A thin plastic hood of 0.6 kg covers a drone's frame and is lifted off for service. At six places its skirt is screwed to a piece that stands between two frame plates, 56 mm apart, each with a 4.5 mm hole for an M4 screw on a common vertical axis. The skirt's inner face leans 3°, wider toward the bottom. It lies 10 mm from the axis at 27 mm above the lower plate, where an M3 screw, 10 mm long, comes in square to the skirt through a 1.8 mm wall. We use 1,200 a year.

The skirt leans, and a square post would touch it along one edge and bend the plastic when the screw is tightened. So the outer face is milled at the same 3°, 10 mm from the axis at the screw's height, and the hood lies flat on it.

The post is 6061, 12 mm wide and 15 mm deep at that height, with its back 5 mm behind the axis. That leaves 3 mm of metal behind the M4 threads and 4 mm at their sides. The threads are 10 mm deep in each end. The M3 hole runs right through, square to the sloped face, so it needs no depth control and chips fall out. It passes about 13 mm above the end of the lower M4 drill. The screw has 8.2 mm of thread, which suits a joint that is opened often.

CAD program (CadQuery, mm):

```python
"""Canopy post."""

import math
import cadquery as cq

PITCH = {3: 0.5, 4: 0.7, 5: 0.8, 6: 1}
PLATE = 3
GAP = 56
LOWER_Z = 494
DECK_Z = LOWER_Z + PLATE
TAP_DEPTH = 10  # full thread in blind holes
CANOPY_POST = (15, 12)  # depth and width
CANOPY_POST_SET = 10  # its axis lies this far inside the skirt
CANOPY_DRAFT = 3
CANOPY_SCREW_Z = 524


def tapped(body, face, d, depth=TAP_DEPTH):
    """Blind tapped hole: the thread, and the tap drill's run on past it."""
    return (
        body.faces(face)
        .workplane(origin=(0, 0, 0))
        .pushPoints([(0, 0)])
        .cboreHole(d - PITCH[d], d, depth, depth + 3 * PITCH[d])
    )


def canopy_post_x(z):
    """Where the drafted face stands at height z."""
    return CANOPY_POST_SET + (CANOPY_SCREW_Z - DECK_Z - z) * math.tan(math.radians(CANOPY_DRAFT))


back = CANOPY_POST_SET - CANOPY_POST[0]
post = (
    cq.Workplane("XZ")
    .polyline([(back, 0), (canopy_post_x(0), 0), (canopy_post_x(GAP), GAP), (back, GAP)])
    .close()
    .extrude(CANOPY_POST[1] / 2, both=True)
)
post = tapped(post, ">Z", 4)
post = tapped(post, "<Z", 4)
post = (
    post.faces(">X")
    .workplane(origin=(CANOPY_POST_SET, 0, CANOPY_SCREW_Z - DECK_Z))
    .pushPoints([(0, 0)])
    .hole(3, 20)
)

result = post
```
